Design the leg of a 67 g toy robot that steps instead of rolling. Two legs turn together on one axle, at up to about 112 rpm. Between steps the robot rests on fixed feet, with the axle 18.6 mm above the table.

What it must do:
- in each turn, lift the axle by at least 5 mm, then swing clear of the table;
- touch down no more than 20 mm ahead of the axle, with the body level;
- grip a smooth table;
- hold 0.042 N m on the axle if a child stops it.

What it meets:
- a silicone-covered axle end, 3.56 mm thick with a rounded tip, running from 19.8 to 37.8 mm from the robot's mid-plane;
- a foot whose outer edge is 22.75 mm from that plane.

A child pushes it on by hand before the feet are fitted, while the body reaches only 16.2 mm below the axle, and must be able to set both legs to the same angle. 200,000 are needed a year.

Half an ellipse with an off-centre hole does the stepping. It's 37 mm along the flat and 24 mm high, with the hole 16.5 mm from the flat. The two corners, rounded to 0.5 mm, reach 24.6 mm and lift the axle 6 mm. They touch down 16 mm ahead of it. The crown is only 7.5 mm from the hole, so it passes 11 mm above the table. The flat also sets the angle: both legs are pushed on with their flats on a table.

EVA foam grips the table and stretches. The hole is 1.4 mm for a 3.56 mm axle, and over the 7.5 mm thickness it holds an estimated 0.068 N m when new. The foam will take a set, so grip after long use must be tested.

A steel-rule die cuts the outline from sheet. The hole is too slim for a punch and is drilled in a jig.

CAD program (build123d, mm):

```python
"""Leg. Its inner face is at z = 0, 26.25 mm from the robot's mid-plane; z runs outward along the axle."""

from build123d import *

LEG_W = 37
LEG_H = 24
LEG_T = 7.5
LEG_DROP = 16.5
LEG_HOLE = 1.4  # stretched over the sleeve, to carry the leg's torque
LOW = (Align.CENTER, Align.CENTER, Align.MIN)


def leg_outline():
    """Half an ellipse; the origin is the axle."""
    with BuildSketch() as outline:
        with Locations((0, -LEG_DROP)):
            Ellipse(LEG_W / 2, LEG_H)
            Rectangle(LEG_W + 2, LEG_H + 1, align=(Align.CENTER, Align.MIN), mode=Mode.INTERSECT)
        fillet(vertices().group_by(Axis.Y)[0], 0.5)
    return outline.sketch


with BuildPart() as leg:
    extrude(leg_outline(), amount=LEG_T)
    Cylinder(LEG_HOLE / 2, LEG_T, align=LOW, mode=Mode.SUBTRACT)

result = leg.part
```
